Five camera heads a year need a case. Datum: where pan and tilt axes cross; y rearward, z up.

The case stands on a plate at z 22, which reaches from y -11 to 11 and has 3.4 mm holes at x ±9, y 7 for 2.9 x 16 tapping screws. A 6 mm lamp bar lies across that plate along the same line and is held by the same screws. The camera, 19 x 19 x 12 mm, looks forward from y -16 with its lens at z 35, and has an M2 thread in each flank 6 mm behind its front. A video transmitter, 18 x 17 x 7, hangs by a 6.35 mm threaded socket that must come out of the top at y 4, for an antenna. The two give off 2.5 W. One 4 mm cable enters from behind at z 45 through a grommet for a 7 mm hole. A separate flat cover closes the front. Lamps leave x ±27 free. Expect rain, dust and jolts.

Camera, transmitter, lamp bar and plate all meet in this piece, and at five a year I have it sintered in PA12, which makes the inner steps at no extra set-up.

It is 32 mm wide and deep and reaches z 64, or 65.5 over two raised cheeks. The room is 19.6 mm wide, so the camera fits between the side walls and two M2 screws hold it from outside. At these screws two pads, 0.3 mm high, leave only 19.0, the camera's own width, so they are filed until it slides in. From 6 mm behind the camera the room opens only above z 39, for the transmitter. Below that the nylon stays solid, and the two long screws from the plate bite there. A groove 6.3 mm wide across the underside beds the lamp bar.

Both units hang in still air, so a slot in the floor lets air in and three 1.5 mm slots high in the back let it out. They also let in some water, which I accept for the cooling. But neither unit is sold as waterproof, and the case alone would not protect them from rain. So before they go in, I have their circuit boards given a conformal coating, with lens, sensor and contacts masked, and their plugs filled with silicone grease.

Four 1.7 mm pilots take the cover's screws. The flanks carry a small round boss each.

The part in FreeCAD (millimetres):

```python
"""Head case."""

import FreeCAD as App
import Part
from FreeCAD import Vector

M2_CLEAR = 2.4
TAPPING_PILOT = 2.3
SMALL_PILOT = 1.7
HEAD_GROMMET_D = 7
YOKE_TOP = 22
HEAD_HALF, HEAD_FRONT, HEAD_BACK, HEAD_BROW, HEAD_TOP, LENS_Z, SMA_Y = 16, -16, 16, 58, 64, 35, 4
COVER_SCREWS = [(x, z) for x in (-12.5, 12.5) for z in (26, 53)]
CHEEK_W = 4.5
CHEEK_H = 1.5
FLANK_BOSS = (10, 49)
FLANK_BOSS_D = 8
BAR_D = 6
BAR_Y = 7
BAR_SCREW = 9
HEAD_LEAD_Z = 45
X, Y, Z = Vector(1, 0, 0), Vector(0, 1, 0), Vector(0, 0, 1)


def both(x, y):
    return [(-x, y), (x, y)]


def rod(point, way, d, length):
    return Part.makeCylinder(d / 2, length, Vector(*point), way)


def block(x, y, z):
    """A block between pairs of coordinates."""
    return Part.makeBox(x[1] - x[0], y[1] - y[0], z[1] - z[0], Vector(x[0], y[0], z[0]))


def prism(points, start, end):
    """A (y, z) outline extruded along x."""
    corners = [Vector(start, y, z) for y, z in points]
    face = Part.Face(Part.makePolygon(corners + corners[:1]))
    return face.extrude(Vector(end - start, 0, 0))


low, half = YOKE_TOP, HEAD_HALF
case = prism([(HEAD_FRONT, low), (HEAD_BACK, low), (HEAD_BACK, HEAD_TOP), (-5, HEAD_TOP), (HEAD_FRONT, HEAD_BROW + 1)], -half, half)
case = case.makeFillet(1.5, [e for e in case.Edges if e.CenterOfMass.y > HEAD_FRONT + 1 and e.CenterOfMass.z > low + 1])

for s in (-1, 1):          # a raised cheek along each side of the top, and a boss on each flank
    cheek = prism([(HEAD_FRONT, HEAD_BROW), (HEAD_BACK - 2, HEAD_BROW), (HEAD_BACK - 2, HEAD_TOP + CHEEK_H), (-5, HEAD_TOP + CHEEK_H), (HEAD_FRONT, HEAD_BROW + 1 + CHEEK_H)], (half - CHEEK_W) * s, half * s)
    boss = rod(((half - 1) * s, *FLANK_BOSS), X * s, FLANK_BOSS_D, 2)
    boss_tip = Part.makeCone(FLANK_BOSS_D / 2, FLANK_BOSS_D / 2 - 0.5, 0.5, Vector((half + 1) * s, *FLANK_BOSS), X * s)
    case = case.fuse(cheek).fuse(boss.fuse(boss_tip))
case = case.removeSplitter()

case = case.cut(block((-9.8, 9.8), (HEAD_FRONT, 2), (low + 2, HEAD_BROW - 1.5)))
case = case.cut(prism([(HEAD_FRONT, low + 17), (HEAD_BACK - 2, low + 17), (HEAD_BACK - 2, HEAD_TOP - 2), (-4.5, HEAD_TOP - 2), (HEAD_FRONT, HEAD_BROW - 1.5)], -9.8, 9.8))
bar = block((-half, half), (BAR_Y - 3.15, BAR_Y + 3.15), (low - 4, low + BAR_D))
bar = bar.makeFillet(3, [e for e in bar.Edges if e.BoundBox.XLength > half])
case = case.cut(bar)
case = case.cut(rod((0, SMA_Y, HEAD_TOP), Z * -1, 6.6, 3))
case = case.cut(rod((0, HEAD_BACK, HEAD_LEAD_Z), Y * -1, HEAD_GROMMET_D, 3))
case = case.cut(block((-6, 6), (HEAD_FRONT + 1.5, HEAD_FRONT + 4.5), (low, low + 2)))        # air goes in underneath and out behind the transmitter; some rain gets in too, so both units' boards are coated
for z in range(HEAD_TOP - 12, HEAD_TOP - 4, 3):
    case = case.cut(block((-8, 8), (HEAD_BACK - 2, HEAD_BACK), (z, z + 1.5)))
for x, y in both(BAR_SCREW, BAR_Y):
    case = case.cut(rod((x, y, low), Z, TAPPING_PILOT, 15.5))
for x, z in COVER_SCREWS:
    case = case.cut(rod((x, HEAD_FRONT, z), Y, SMALL_PILOT, 6))
for s in (-1, 1):
    case = case.fuse(rod((9.8 * s, HEAD_FRONT + 6, LENS_Z), X * -s, 7, 0.3))
    case = case.cut(rod((half * s, HEAD_FRONT + 6, LENS_Z), X * -s, M2_CLEAR, 7))
    case = case.cut(rod((half * s, HEAD_FRONT + 6, LENS_Z), X * -s, 4.4, 2))

result = case.removeSplitter()
Part.show(result)
```
